Rain must stay out of a USB Type-C socket that faces down from the door of an outdoor key box. The closure is opened by hand perhaps once a year and mustn't get lost. We need 50,000 a year, for −10 to 50 °C.

Datum: centre of the socket's mouth; x across, y toward the back of the box, z into the socket, in mm. The mouth is 8.34 × 2.56, the shell outside 8.94 × 3.26. A tongue 6.7 × 0.7 starts at z 1.6.

The socket stands in a notch whose wall leans from z 0.25 at the front to −0.15 at the floor. The notch is 13 wide at its floor, y 3.6, and open toward the front from y −3.9. Through the floor, beside the socket, a passage about 9.3 to 10.1 wide leads into the door, where there is free depth to y 20. A cable's plug body, 12.35 × 6.5, must be able to take the closure's place.

Silicone stays soft at −10 °C, and one moulding can be plug, cover and tether together.

A spigot 4.5 mm long is 0.35 mm larger than the mouth in both directions, so it grips by squeeze. A slot in its end clears the tongue. The mouth's squeeze closes the slot too, so it is 7.3 × 1.2 mm, of which about 6.95 × 0.85 mm is left for the tongue's 6.7 × 0.7. A slot 0.8 mm high would close to about 0.45 mm, and the spigot's end would butt against the tongue. The slot begins at z 1.2, 0.4 mm before the tongue. The flap outside is 12.2 × 6.5 mm and fits the notch. It presses 0.2 to 0.5 mm into the leaning wall round the socket, and a recess 0.35 mm deep takes the shell's rim, which stands slightly proud on the front side.

The tether is a strap 3 mm wide, 0.5 thick and 14 long that runs through the passage. It slides out when the plug is pulled, so the flap can hang clear of the cable. The cable's body leaves it a gap of 0.4 mm, into which the soft strap is squeezed. Its end is a 20 mm bar, wider than the passage, which catches inside the door. A stainless steel wire 1 mm thick and 19 mm long is moulded in, so that the bar can't fold: with silicone alone, a pull of about 0.3 N, friction aside, would fold a 13 mm bar through the passage, and the closure could get lost. The bar still spans the passage when the strap lies at one side, 3.55 mm off the middle: the wire's short end then reaches 5.95 mm from the middle, 0.9 mm past the passage's edge. The door has room for the bar inside, and it goes in endwise before the socket is fitted.

The model, in OpenSCAD, leaves out the wire, which lies inside the bar:

```openscad
/* Socket plug. The spigot grips in the Type-C mouth, at z = 0; the flap is
   pressed on the door round the socket. The strap slides out until its bar
   catches inside the door; a stainless steel wire, 1 thick and 19 long, is
   moulded in the bar. */

$fn = 96;
eps = 0.01;

FACE_Z = 37.5;  // depths of door face and panel
PANEL_Z = 45;
BOARD_Z = 39.5;
NOTCH_W = 13.2;
SOCKET = [8.94, 3.26, 6.8];
MOUTH = [8.34, 2.56];
TONGUE = [6.7, 0.7, 1.6];
STRAP = [3, 0.5, 14];  // the plug's tether and its cross bar
ANCHOR = [20, 1.5];
PLAY = 0.2;
SOCKET_Z = BOARD_Z + SOCKET[1] / 2;

root = SOCKET_Z - FACE_Z + 0.3;
face = 0.35;
bottom = SOCKET_Z - PANEL_Z + 1.3;

// Slot along x, centred, with its overall length and width
module slot(length, width) {
    hull()
        for (side = [-1, 1])
            translate([side * (length - width) / 2, 0])
                circle(d = width);
}

// Upright post of radius r, its lower rim rounded by rim
module post(r, rim, height) {
    rotate_extrude()
        polygon(concat(
            [[0, height], [0, 0]],
            [for (i = [0:24])
                let (a = i * 90 / 24)
                [r - rim + rim * sin(a), rim - rim * cos(a)]],
            [[r, height]]
        ));
}

module flap() {
    r = 0.8;
    hull()
        for (x = [-1, 1] * ((NOTCH_W - 1) / 2 - r), y = [bottom + r, root - r])
            translate([x, y, -1.2])
                post(r, 0.5, 1.2 + face);
}

module strap() {
    translate([-STRAP[0] / 2, root - 1, face - STRAP[1]])
        cube([STRAP[0], STRAP[2] + 1 + eps, STRAP[1]]);
}

module anchor() {
    translate([-ANCHOR[0] / 2, root + STRAP[2], face - STRAP[1]])
        linear_extrude(ANCHOR[1])
            offset(r = 0.5)
                offset(delta = -0.5)
                    square(ANCHOR);
}

module recess() {
    linear_extrude(1)
        slot(SOCKET[0] + 0.6, SOCKET[1] + 0.6);
}

module spigot() {
    translate([0, 0, -eps])
        linear_extrude(4.5 + eps)
            slot(MOUTH[0] + 0.35, MOUTH[1] + 0.35);
}

module tongue() {
    translate([0, 0, TONGUE[2] - 2 * PLAY])
        linear_extrude(4.5)
            square([TONGUE[0] + 3 * PLAY, TONGUE[1] + 0.5], center = true);  // the mouth's squeeze takes 0.35 of each
}

difference() {
    union() {
        difference() {
            union() {
                flap();
                strap();
                anchor();
            }
            recess();
        }
        spigot();
    }
    tongue();
}
```
